Please close the underside of a small gear case. The opening lets the fitter hold a spindle from below during assembly; afterwards the plate stays on for years, but must come off for repair.

With the opening's centre as datum, the milled rim of the cast aluminium case measures about 65.5 × 101.5 mm outside and 53.5 × 89.5 inside, with wide inner corners of about 19 mm radius. Four M5 threads, 15 deep, stand at ±26 and ±44 mm. The gears run in grease, without pressure and without touching the plate. Outside are rain and water jets, IP65. The casting's outline can vary by a few tenths. Two go on each monitor, so 600 a year.

Nothing loads this cover, so a flat plate does. 3 mm of 5052-H32 stays flat between screws that are up to 88 mm apart, and is the same metal family as the case. It is laser cut and painted, with no tooling.

It seals with flange sealant on the milled rim, which needs no groove and no gasket to stock. The four 5.5 mm holes lie in the corners, with about 4 mm of rim between them and the opening, so the sealant closes inside the screws. An M5 × 16 screw reaches 13 mm into the 15 mm threads.

The outline is 70 × 106 mm with 10 mm corners. It stands about 2.2 mm past the rim all round and so covers the sealing face even where the casting is a little off. The plate is symmetrical and can't be fitted the wrong way round.

The model, in CadQuery:

```python
"""Sump plate. The opening's centre lies at x = 130, y = 12; the face at z = 3 goes against the rim."""

import cadquery as cq

CLEAR = {3: 3.4, 4: 4.5, 5: 5.5, 6: 6.6}
CASE_X = (96, 164)
CASE_Y = (-40, 64)
CASE_CORNER = 10
SUMP_T, SUMP_LIP, SUMP_INSET = 3, 1, 8


def grid_of(length, width, x=0, y=0):
    return [(x + a * length / 2, y + b * width / 2) for a, b in ((1, 1), (-1, 1), (-1, -1), (1, -1))]


CASE_MIDDLE = (sum(CASE_X) / 2, sum(CASE_Y) / 2)
SUMP_HOLES = grid_of(CASE_X[1] - CASE_X[0] - 2 * SUMP_INSET, CASE_Y[1] - CASE_Y[0] - 2 * SUMP_INSET, *CASE_MIDDLE)

plate = (
    cq.Workplane("XY")
    .moveTo(*CASE_MIDDLE)
    .rect(CASE_X[1] - CASE_X[0] + 2 * SUMP_LIP, CASE_Y[1] - CASE_Y[0] + 2 * SUMP_LIP)
    .extrude(SUMP_T)
    .edges("|Z")
    .fillet(CASE_CORNER)
    .faces(">Z")
    .workplane(origin=(0, 0, SUMP_T))
    .pushPoints(SUMP_HOLES)
    .hole(CLEAR[5])
)

result = plate
```
